- Lets a free-running front wheel turn on the fixed axle of a small cart. Each cart has two, so 40 are needed a year.
- Datum: the collar face on the axle, where the inner bearing starts; distances run outward.
- Two sealed ball bearings, 20 x 42 x 12 mm, lie at 0 to 12 and 46 to 58 mm. A spacer between their inner rings has a 35 mm collar.
- The wheel's steel disc is 4 mm thick, with its middle at 30 mm. It has a centre hole of 48.3 mm and four 9 mm holes on a 70 mm circle, and its bolts go in from outside.
- The rim leaves a space of 96 mm diameter on both sides of the disc.
- Load: 1,030 N at the wheel's middle, plus knocks from clods, in wet soil.

The hub turns round a load that stands still, so every point of the outer bearing rings passes under it. Rings with play would creep. Both seats are therefore 0.02 mm tight, 12 mm deep, one at each end. Between them the bore narrows to 36 mm: a shoulder for the rings that still clears the spacer's 35 mm collar.

The wheel's middle lies between the bearings, 24 mm from one and 22 from the other, so they share the load almost evenly, 493 and 537 N.

The outside is 48 mm, which centres the disc and leaves a 3 mm wall round the bearings. An 88 mm flange fits inside the rim. It is 8 mm thick, so an M8 thread gets a full diameter of grip, and its outer face lies at 28 mm, against the disc. I turn the hub from C45, tap the four holes and zinc plate it against the wet. The bore is plugged at both ends for the plating: 0.008 mm of zinc on its wall would make the seats 0.036 mm tight instead of 0.02, which could take up the play that the balls need.

The model, in CadQuery:

```python
"""Front hub."""

import cadquery as cq

LEAD_IN = 0.5
SEAT_FIT = 0.02
B6004 = (20, 42, 12)
RIM_T = 2
FRONT_X = 118
HUB_D, HUB_FLANGE_D, HUB_FLANGE_T, WHEEL_PCD = 48, 88, 8, 70
FRONT_HUB = (88, 146)
SEAT_SHOULDER = 36

FRONT_HUB_L = FRONT_HUB[1] - FRONT_HUB[0]
face = FRONT_X - RIM_T - FRONT_HUB[0]
seat_d = B6004[1] - SEAT_FIT

flange = (
    cq.Workplane("XY")
    .workplane(offset=face - HUB_FLANGE_T)
    .circle(HUB_FLANGE_D / 2)
    .extrude(HUB_FLANGE_T)
)

hub = (
    cq.Workplane("XY")
    .circle(HUB_D / 2)
    .extrude(FRONT_HUB_L)
    .union(flange)
    # a bearing seat at each end, with a shoulder between them
    .faces(">Z").workplane().cboreHole(SEAT_SHOULDER, seat_d, B6004[2])
    .faces("<Z").workplane().hole(seat_d, B6004[2])
    # each edge that stands out gets its lead-in
    .faces("<Z or >Z").edges().chamfer(LEAD_IN)
    .edges(cq.selectors.RadiusNthSelector(0)).chamfer(LEAD_IN)
    .edges(cq.selectors.RadiusNthSelector(-1)).chamfer(LEAD_IN)
)

wheel_holes = (
    cq.Workplane("XY")
    .polarArray(WHEEL_PCD / 2, 45, 360, 4)
    .circle(8 / 2)
    .extrude(FRONT_HUB_L)
)

result = hub.cut(wheel_holes)
```
